- Two soft battery packs slide side by side into a drone from the tail. This piece stops them and brings them into line, without anyone seeing in.
- Datum: the top of the floor plate, on the centre line, where the packs' front ends must come to rest; x aft.
- Each pack is 48 wide and 33 high with 3 mm edge radii, weighs 485 g, and lies 2 above the floor. Their centres are 27 to each side.
- The floor has two 3.2 mm holes at x = -4.5, 16 to each side.
- A cable grommet starts 16.5 ahead of the datum. The roof is 37 above the floor.
- On each side a round arm, 30 across, runs outward and aft at 45° to the centre line, with its axis 18.5 above the floor. The two axes meet on the centre line, 73 ahead of the datum.
- Load: each pack pushes with 10 N at 2 g, and is pushed home by hand.
- 30 a year.

Soft packs need a broad face to rest on and a funnel to find it. Both come in one piece of PA12, printed standing on its foot; a mould would never pay at 30 a year.

The wall is 2 mm thick, 80 wide and 24 high. The packs' middle is 18.5 above the floor, so a push through the centre lands on the wall and doesn't tip the pack over it. The wall ends 11 short of the packs' outer sides, which keeps it 6.9 off the arms; only the low cheeks reach further out, and their bevelled corners pass under the arms' flanks with 1.7 to spare.

Cheeks 9 high reach 15 back along the packs. For the first 7.5 they leave 0.5 on each side of a pack. Beyond that the outer ones flare by 2, and the wedge between the packs narrows from 5 wide to 1.2, so a pack that arrives askew is steered in.

Two round bosses ahead of the wall have 2.3 mm pilot holes for thread-forming screws from below. They end 7.7 ahead of the datum, clear of the grommet.

The model, in CadQuery:

```python
"""Pack stop. Both packs butt on its wall, at x = 0; tapered cheeks centre them as they slide home."""

import cadquery as cq

LARGE_PILOT = 2.3
PACK = (138, 48, 33)
BAY = (73, 27)
STOP_T, STOP_PLAY, STOP_CHEEK, STOP_WALL, STOP_SCREWS = 2, 0.5, (15, 9), (80, 24), [(-4.5, 16), (-4.5, -16)]  # cheek: long, high; wall: wide, high


def mirrored(half):
    return [*half, *[(x, -y) for x, y in reversed(half)]]


inside, outside = BAY[1] - PACK[1] / 2 - STOP_PLAY, BAY[1] + PACK[1] / 2 + STOP_PLAY
long, high = STOP_CHEEK
wall = cq.Workplane("XY", origin=(-STOP_T, 0, 0)).box(STOP_T, *STOP_WALL, centered=(False, True, False))
stop = (
    cq.Workplane("XY")
    .polyline(mirrored([(long, 0.6), (long / 2, inside), (0, inside), (0, outside), (long / 2, outside), (long, outside + STOP_T),
                        (long, outside + 2 * STOP_T), (long / 2, outside + STOP_T), (0, outside + STOP_T), (-STOP_T, outside)]))
    .close()
    .extrude(high)
    .pushPoints(STOP_SCREWS)
    .circle(3.2)
    .circle(LARGE_PILOT / 2)
    .extrude(high)
    .union(wall)
)

result = stop
```
